Wanted: the upper body of a seated toy astronaut, which joins legs, arms and helmet. All places are x rearward from the rover's main shaft, y from the centre plane, z from the floor.

- Legs: top at z 61.3, with a 7 mm peg, 4 tall, at x 0.9.
- Arms: inner faces at y ±6.5, each with a 2.5 mm peg, 3 long, at x 3.9, z 71.1.
- Helmet: underside at z 75.8, with a hole at x 4.0 for a 3.6 mm peg, 4.3 deep.
- Seat back: front face at x 8.1 beside the hips, leaning away to x 10.5 at the shoulders.

Everything plugs together by thumb. A finger pushes the helmet's centre, z 84.8, with 10 N. White; 100,000 a year; 60 °C on a windowsill.

The neck is the narrow place. Ten newtons at 9 mm above the helmet's underside give 90 N·mm on a 3.6 mm peg of 4.6 mm³, or 20 MPa. White ABS yields near 40, so a solid moulded peg will do. It is 4 mm long.

At the waist a socket takes the legs' peg on three lands that it crushes. Its floor lies 4.2 mm above the legs' top, but the body's underside slopes up towards the front, so the socket is 4.1 mm deep at the back and 3.0 mm in front. Above the socket a hexagonal hollow narrows towards the neck, so the chest is not a solid lump and sinks less as it cools. The side walls are still about 4 mm thick, over the 3.5 mm usual for ABS, so shallow sinks can show there.

The shoulders have flat round faces at y ±6.5 for the arms and holes 3.3 mm deep. The holes lie across the upward draw, so two slides form them, together with the side seams. The gate sits on top of the neck peg, where the helmet hides it.

Body and seat do not touch: the back stays at x 7.5 or less. Zip, collar and shoulder pads are for looks.

The model, in build123d:

```python
"""Torso."""

from math import atan2, cos, pi, radians, sin, tan
from build123d import *

PLAN = Plane.XY
LEFT = Plane.XZ
CUT, KEEP = Mode.SUBTRACT, Mode.INTERSECT
SIDES = (1, -1)  # left, right


def polar(radius, angle, centre=(0, 0)):
    return centre[0] + radius * cos(radians(angle)), centre[1] + radius * sin(radians(angle))


DRAFT = 1.0
LONG_DRAFT = 0.6
PEG = 2.5
CRUSH = 0.04
BIG_CRUSH = 0.06  # for the wider pegs, whose bosses give more
LOBE = 0.12
HIP_X, LAP = 0.9, 61.3
WAIST_PEG = 7.0
TORSO = [(LAP, -4.9, 6.0, 6.45, 3.0), (66, -4.0, 6.7, 6.38, 3.0), (70.5, -2.9, 7.3, 6.3, 3.0), (73.4, -1.4, 7.5, 6.15, 3.0), (75, 0.8, 7.3, 5.6, 2.8)]
SHOULDER = (3.9, 71.1)
SHOULDER_AT = 6.5
HEAD = (4.0, 84.8)
NECK = 75.8
TORSO_SEAM = 3.3
SEAM_DEPTH = 0.2
NECK_PEG, NECK_GRIP = 3.6, 4.0


def outline(points, inset=0.0):
    """A face through corners (u, v) or (u, v, radius), its sides moved in by inset."""
    if sum(a[0] * b[1] - b[0] * a[1] for a, b in zip(points, points[1:] + points[:1])) < 0:
        points = points[::-1]
    corners = []
    for before, here, after in zip(points[-1:] + points[:-1], points, points[1:] + points[:1]):
        corner = Vector(here[:2])
        come, go = (corner - Vector(before[:2])).normalized(), (Vector(after[:2]) - corner).normalized()
        corner += Vector(-come.Y - go.Y, come.X + go.X) * inset / (1 + come.dot(go))
        turn = atan2(come.cross(go).Z, come.dot(go))
        reach = max(here[2] - inset * turn / abs(turn), 0.1) * abs(tan(turn / 2)) if len(here) > 2 else 0
        corners.append((corner - come * reach, come, corner + go * reach))
    edges = []
    for (start, way, end), following in zip(corners, corners[1:] + corners[:1]):
        if start != end:
            edges.append(Edge.make_tangent_arc(start, way, end))
        edges.append(Edge.make_line(end, following[0]))
    return Face(Wire(edges))


def box(u0, u1, v0, v1, radius=None):
    return [(u, v, radius) if radius else (u, v) for u, v in ((u0, v0), (u1, v0), (u1, v1), (u0, v1))]


def regular(sides, across_flats, at=(0, 0), phase=0):
    return [polar(across_flats / 2 / cos(pi / sides), phase + 360 * k / sides, at) for k in range(sides)]


def hexagon(across_flats, at=(0, 0)):
    return regular(6, across_flats, at)


def mirrored(points):
    """Half an outline and its image about v = 0."""
    return points + [(p[0], -p[1], *p[2:]) for p in points[::-1]]


def drafted(sketch, start, end, draft, edge, on, mode):
    """sketch(inset), drawn out from start to end. It narrows by the draft, and its far edge is chamfered by edge."""
    if not draft and not edge:
        return extrude(on.offset(start) * sketch(0), end - start, dir=on.z_dir, mode=mode)
    way, shoulder = (1 if end > start else -1), abs(end - start) - abs(edge)
    lean = shoulder * tan(radians(draft))
    levels = [(start, 0), (start + way * shoulder, lean)] + [(end, lean + edge)] * bool(edge)
    return loft([on.offset(height) * sketch(inset) for height, inset in levels], ruled=True, mode=mode)


def slab(points, start, end, draft=0.0, edge=0.0, on=PLAN, mode=Mode.ADD, inset=0.0):
    return drafted(lambda more: outline(points, inset + more), start, end, draft, edge, on, mode)


def post(at, d, start, end, draft=0.0, edge=0.0, on=PLAN, mode=Mode.ADD):
    return drafted(lambda inset: Face(Wire.make_circle(d / 2 - inset, Plane(at))), start, end, draft, edge, on, mode)


def peg(at, d, start, end, on=PLAN, draft=0.0):
    """A press peg with its lead-in."""
    return post(at, d, start, end, draft, 0.3, on)


def crush_bore(at, d):
    """Three narrow lands, which a round peg of size d crushes: the lobes between them give, so a thumb presses it home."""
    tight = d - (BIG_CRUSH if d > PEG else CRUSH)
    return [(*corner, tight / 2 - LOBE) for corner in regular(3, tight, at, 15)]


def peg_hole(at, d, mouth, floor, on=PLAN, draft=0.0):
    """The tight hole for a peg of size d, with a lead-in at its mouth."""
    slab(crush_bore(at, d), mouth, floor, draft, on=on, mode=CUT)
    post(at, d + 0.4, mouth, mouth + (0.3 if floor > mouth else -0.3), 45, on=on, mode=CUT)


def section(z, front, back, half, chest):
    return PLAN.offset(z) * outline(mirrored([(front, half, chest), (back, half, 1.0)]))

with BuildPart() as torso:
    loft([section(*row) for row in TORSO])
    loft([PLAN.offset(z) * outline(box(front - 0.3, front + 1, -half / 9 - (75 - z) / 80, half / 9 + (75 - z) / 80))
          for z, front, _, half, _ in TORSO[:4]], ruled=True)  # zip
    slab([(-8, 63.3), (4.8, LAP), (4.8, 60), (-8, 60)], -8, 8, on=LEFT, mode=CUT)
    with BuildPart():  # the collar dips at the throat
        post((HEAD[0] - 1.2, 0), 9.0, 72, 76, DRAFT)
        slab([(-3, 71), (-3, 73.6), (5, 75.4), (9, 75.4), (9, 71)], -6, 6, on=LEFT, mode=KEEP)
    post((HEAD[0] - 0.9, 0), 7.6, 73.4, NECK, DRAFT, 0.5)
    peg((HEAD[0], 0), NECK_PEG, NECK, NECK + NECK_GRIP)
    slab(crush_bore((HIP_X, 0), WAIST_PEG), LAP, LAP + 4.2, LONG_DRAFT, mode=CUT)
    loft([PLAN.offset(z) * outline(hexagon(flats, (x, 0))) for z, x, flats in ((LAP + 4.2, HIP_X, 5.8), (73.4, 2.0, 3.8))], ruled=True, mode=CUT)
    for side in SIDES:
        slab(box(TORSO_SEAM - 0.2, TORSO_SEAM + 0.2, LAP - 1, SHOULDER[1]), side * (TORSO[1][3] - SEAM_DEPTH), side * 7, -15, on=LEFT, mode=CUT)
        slab(box(TORSO_SEAM + 0.3, 6.9, side * 4, side * 6.15, 0.6), 72.6, 74.7, DRAFT, 0.25)  # shoulder pad
        post(SHOULDER, 4.4, side * 5, side * SHOULDER_AT, on=LEFT)
        peg_hole(SHOULDER, PEG, side * SHOULDER_AT, side * 3.2, LEFT)

result = torso.part
```
